Two arms carry the camera ball of a gimbal between them. Please design one that serves on either side; we need 300 a year.

Measure from the tilt axis and the arm's inner face. The ball's flat side is 3 mm inboard. Its journal runs in a 6801 bearing, 21 mm outside and 5 wide. On the outer face sits a motor or encoder ring, 44 mm across with a 27 mm bore, held by M2 screws 18.5 mm ahead of and behind the axis.

The deck above has its underside 68 mm up. Two posts under it, on the arm's inner side, take 2.9 mm thread-forming screws 62 mm up and 30 to each side. A domed cover goes over the arm, with two M3 screws 44 mm up and 27 to each side. Its inside is a sphere of 68.5 mm radius about the ball's middle, 49 mm inboard, running on upward as a cylinder.

At launch each arm takes about 60 N at the axis, forward or aft.

The bearing and the motor ring must sit true to each other, so the arm is milled from 6061 plate, and the seat is bored with the outline. The M2 screws don't centre the ring: their 2.4 mm holes let it stand 0.2 mm off. A stepped plug, 12 mm in the bearing and 27 mm in the ring, must hold it true while they are tightened.

Thickness follows from the bearing: a seat 5 mm deep plus a 1 mm lip with an 18.5 mm hole makes 6 mm. The seat opens toward the ball.

The cover sets the width. At the arm's outer face, 55 mm from the ball's middle, its inside leaves √(68.5² - 55²) = 40.8 mm. The arm is therefore 80 mm wide and ends below in a 40 mm radius.

It runs straight up to the deck's underside. The load lies in the plane of the plate, where it is stiffest: 60 N at 62 mm, over screws 60 mm apart, is 62 N up or down on each, and 69 N with its 30 N share of the push itself. A 26 mm hole between motor ring and deck takes out idle metal.

The pattern is symmetrical fore and aft, so the same piece serves left and right. With the covers off and all four arm screws out, the ball comes down with both arms on it.

The model, in FreeCAD:

```python
"""Yoke arm. About the tilt axis; the seat of its 6801 bearing opens at z = 0, toward the ball."""

import FreeCAD as App
import Part
from FreeCAD import Vector
import math

PRESS = 0.01  # of a bearing in its seat
CLEAR = {2: 2.4, 2.2: 2.5, 2.9: 3.2, 3: 3.4, 4: 4.5, 5: 5.5, 6: 6.6, 8: 9, 10: 10.5}  # screw: its clearance hole
TILT_Z = -123
ARM_T = 6
DECK = (-55, -43)
ARM_SCREWS, ARM_COVER_SCREWS, TILT_BOLTS = [(-30, 62), (30, 62)], [(-27, 44), (27, 44)], [(-18.5, 0), (18.5, 0)]  # x (fore and aft), y (up) from the tilt axis


def outline(corners):
    """A face through square corners (u, v, radius)."""
    points = [Vector(u, v, 0) for u, v, r in corners]
    arcs = []
    for i, (u, v, r) in enumerate(corners):
        p = points[i]
        back = (points[i - 1] - p).normalize()
        ahead = (points[(i + 1) % len(points)] - p).normalize()
        middle = p + (back + ahead) * (r * (1 - math.sqrt(0.5)))
        arcs.append((p + back * r, middle, p + ahead * r))
    edges = []
    for i, arc in enumerate(arcs):
        edges.append(Part.makeLine(arcs[i - 1][2], arc[0]))
        edges.append(Part.Arc(*arc).toShape())
    return Part.Face(Part.Wire(edges))


def plate(edge, thick, holes=()):
    """A flat piece from z = 0: an outline, less round holes (x, y, diameter)."""
    body = outline(edge).extrude(Vector(0, 0, thick))
    return body.cut([Part.makeCylinder(d / 2, thick, Vector(x, y, 0)) for x, y, d in holes])


YOKE_ARM = [(-40, -40, 39.9), (40, -40, 39.9), (40, DECK[0] - TILT_Z, 2), (-40, DECK[0] - TILT_Z, 2)]
ARM_WINDOW = (0, 42, 26)

part = plate(YOKE_ARM, ARM_T, holes=[(0, 0, 18.5), *[(*p, CLEAR[2.9]) for p in ARM_SCREWS], *[(*p, 3) for p in ARM_COVER_SCREWS], *[(*p, CLEAR[2]) for p in TILT_BOLTS], ARM_WINDOW])
part = part.cut(Part.makeCylinder((21 - PRESS) / 2, 5))

result = part.removeSplitter()
Part.show(result)
```
